- Carries one end of a cover's hinge shaft, and stops the cover when it is fully open.
- Datum: shaft axis, block's middle; x outward, y along the shaft, z up.
- Bearing: 20 × 42 × 12 mm, from y -8 to 4, put in from the -y side. Only its outer ring may be touched.
- Floor at z -41: M6 threads at x -54, y ±14; a 4 mm dowel at x -28, y 14.
- The cover's arm has a heel 5 mm thick at y -21, sweeping a 35 mm radius. Fully open, the heel's flat top rises at 5° from z 10.7 at x -33 to z 11.6 at x -22, and must be held down there.
- Worst load: 3.9 kN upward on that stop, about 26 mm from the axis, with the shaft pressing down equally.
- Room: x from -64, y from -45 to 23, up to z 35. The station's side wall stands at x -15 to -13; from the floor up it is notched to z 16 over y -35 to -10, and to z 26 over y -10 to 11. The arm's hub starts at y -9.
- Wet, outdoors. 6,000 a year.

Bearing seat and stop belong in one piece, because the stop's pull and the shaft's push then cancel inside it. Only couples reach the floor: 3.9 kN × 26 mm = 101 N m about the shaft and, as the heel stands 19 mm beyond the bearing's middle, 3.9 kN × 19 mm = 74 N m across it. Over the 37.5 mm from the foot's edge to the screws the first is 2.7 kN on two M6, and the second puts at least 1.9 kN of that on the one nearer the hook.

At 6,000 a year it is die-cast in A380. Only the foot is faced and drilled, and the seat bored, together with the 34 mm hole behind it, which has no draft. Bare A380, with 3 to 4% copper, pits in the wet, so after machining it gets a conversion coat all over and then powder. The machined faces and the jaw are masked from the powder, which would close the seat and pack up the foot and the stop; they have the conversion coat alone, which is thin enough for the bearing's fit. The ring is 52 mm across and 16 wide; its shoulder has a 34 mm hole, so it meets the outer ring alone.

The stop is a hook 32 mm wide, reaching over the heel; it is 11 mm thick at y 0, and its draft leaves 10.3 at the heel. Its jaw slopes to lie flat on the heel at the open angle. With 3.9 kN at x -26 I estimate 73 MPa in the jaw and 123 in the upright, against a yield near 160; that leaves out the web and the ring, which brace only the hook's inner end. At 7.5 mm thick the same sum gives 170 and 240, which is too weak. 11 mm is also about the most that fits, as the upright's back then stands 0.7 mm clear of the nearer screw's 12 mm spot face. The hook needs a proof test even so, as so thick a casting can hide pores. The dowel hole sets the block's place, the shaft turns it true about the dowel, and the screws only clamp.

CAD program (CadQuery, mm):

```python
"""Left hand block."""

import math
import cadquery as cq

FOOT_H = 58
FLOOR_T = 6
FLOOR_TOP = FOOT_H + FLOOR_T
PIVOT_Z = 105
SWING = 85
BLOCK_Y, ARM_Y, ARM_HUB = 197, 218, (27, 24)
BLOCK_RING, BLOCK_FEET, BLOCK_DOWEL, DOWEL_D, CAST_FOOT = (52, 16), [(-54, -14), (-54, 14)], (-28, 14), 4, 6.5
HOOK_X = (-36.5, -22.5)
HOOK_T = 11  # for strength; the screw's spot face behind the hook leaves room for little more
HOOK_REACH = 30
END_SEAT = 41.98  # masked from the powder, like the other machined faces and the jaw
LEAD_IN = 0.5
STOCK = 0.5  # left on castings for machining


def slope(degrees):
    return math.tan(math.radians(degrees))


def oblong(across, along, radius, at=(0, 0)):
    return [(at[0] + i * across / 2, at[1] + j * along / 2, radius) for i, j in ((-1, -1), (1, -1), (1, 1), (-1, 1))]


def moved_in(points, inset):
    """The outline with all its sides moved inward."""
    out = []
    for before, here, after in zip(points[-1:] + points[:-1], points, points[1:] + points[:1]):
        at = cq.Vector(*here[:2])
        a, b = (at - cq.Vector(*before[:2])).normalized(), (cq.Vector(*after[:2]) - at).normalized()
        shift = cq.Vector(-a.y - b.y, a.x + b.x) * (inset / (1 + a.dot(b)))
        radius = here[2] and max(here[2] - math.copysign(1, a.cross(b).z) * inset, 0.5)
        out.append((at.x + shift.x, at.y + shift.y, radius))
    return out


def outline(points, inset, height):
    """The wire of an outline in x and z with rounded corners."""
    points = moved_in(points, inset)
    sketch = cq.Workplane("XZ").workplane(offset=height)
    for i, here in enumerate(points):
        at = cq.Vector(*here[:2])
        a = (cq.Vector(*points[i - 1][:2]) - at).normalized()
        b = (cq.Vector(*points[(i + 1) % len(points)][:2]) - at).normalized()
        half = math.acos(max(-1, a.dot(b))) / 2
        reach = here[2] / math.tan(half)
        start, end = at + a * reach, at + b * reach
        sketch = sketch.lineTo(start.x, start.y) if i else sketch.moveTo(start.x, start.y)
        if here[2]:
            middle = at + (a + b).normalized() * (here[2] / math.sin(half) - here[2])
            sketch = sketch.threePointArc((middle.x, middle.y), (end.x, end.y))
    return sketch.close().val()


BASE_Z = FLOOR_TOP - PIVOT_Z


def both_ways(points, half, draft=1.5, back=None):
    """An outline in x and z, drafted to both sides of the parting at y = 0."""
    back = back or half
    levels = [(-half, half * slope(draft)), (0, 0), (back, back * slope(draft))]
    return cq.Workplane(obj=cq.Solid.makeLoft([outline(points, inset, height) for height, inset in levels], True))


def stop_hook():
    """Its jaw lies on the heel of the open cover's arm. An adult's 400 N at the cover's tip put 3.9 kN on each of the two jaws."""
    (throat, tip), draft = HOOK_X, (ARM_Y - BLOCK_Y) * slope(1)
    jaw = lambda x: (x, ARM_HUB[0] / 2 / math.sin(math.radians(SWING)) + x / slope(SWING) - draft + 0.02)
    top = lambda x: (x, jaw(x)[1] + HOOK_T)
    back = throat - HOOK_T
    return [(back, BASE_Z + 3, 0), (throat, BASE_Z + 3, 0), (*jaw(throat), 2), (*jaw(tip), 1), (*top(tip + 6), 1), (*top(back), HOOK_T + 2)]


d, width = BLOCK_RING
floor = 12 - width / 2

# ring, web, foot and hook
block = (
    cq.Workplane("XY")
    .polyline([(0, -width / 2), (d / 2 - 0.25, -width / 2), (d / 2, 0), (d / 2 - 0.25, width / 2), (0, width / 2)])
    .close()
    .revolve(360, (0, 0, 0), (0, 1, 0))
    .union(both_ways([(-60, BASE_Z + 3, 0), (-19, BASE_Z + 3, 0), (-12, -22, 0), (-19, 14, 0), (-38, 12, 0)], 2.8, 3))
    .union(both_ways(oblong(47, CAST_FOOT + STOCK + 0.3, 0.8, (-40, BASE_Z + (CAST_FOOT - STOCK) / 2)), 22, 0.7, HOOK_REACH))
    .union(both_ways(stop_hook(), 2, 1, HOOK_REACH))
)

# bore, and the seat with the chamfer at its mouth
bore = cq.Workplane("XZ").circle(34 / 2).extrude(9, both=True)
seat = (
    cq.Workplane("XY")
    .polyline([
        (0, -width / 2 - 0.1),
        (END_SEAT / 2 + LEAD_IN + 0.1, -width / 2 - 0.1),
        (END_SEAT / 2, -width / 2 + LEAD_IN),
        (END_SEAT / 2, floor),
        (0, floor),
    ])
    .close()
    .revolve(360, (0, 0, 0), (0, 1, 0))
)
block = block.cut(bore).cut(seat)

# machined underside
block = block.cut(cq.Workplane("XY").box(70, 60, BASE_Z + 50, centered=False).translate((-70, -30, -50)))

# dowel hole, screw holes and their spot faces
below = cq.Workplane("XY", origin=(0, 0, -50))
dowel = below.center(*BLOCK_DOWEL).circle((DOWEL_D + 0.1) / 2).extrude(BASE_Z + CAST_FOOT + 1 + 50)
screws = below.pushPoints(BLOCK_FEET).circle(6.6 / 2).extrude(20)
spot_z = BASE_Z + CAST_FOOT - 0.5
spots = cq.Workplane("XY", origin=(0, 0, spot_z)).pushPoints(BLOCK_FEET).circle(12 / 2).extrude(-30 - spot_z)
block = block.cut(dowel).cut(screws).cut(spots)

result = block
```
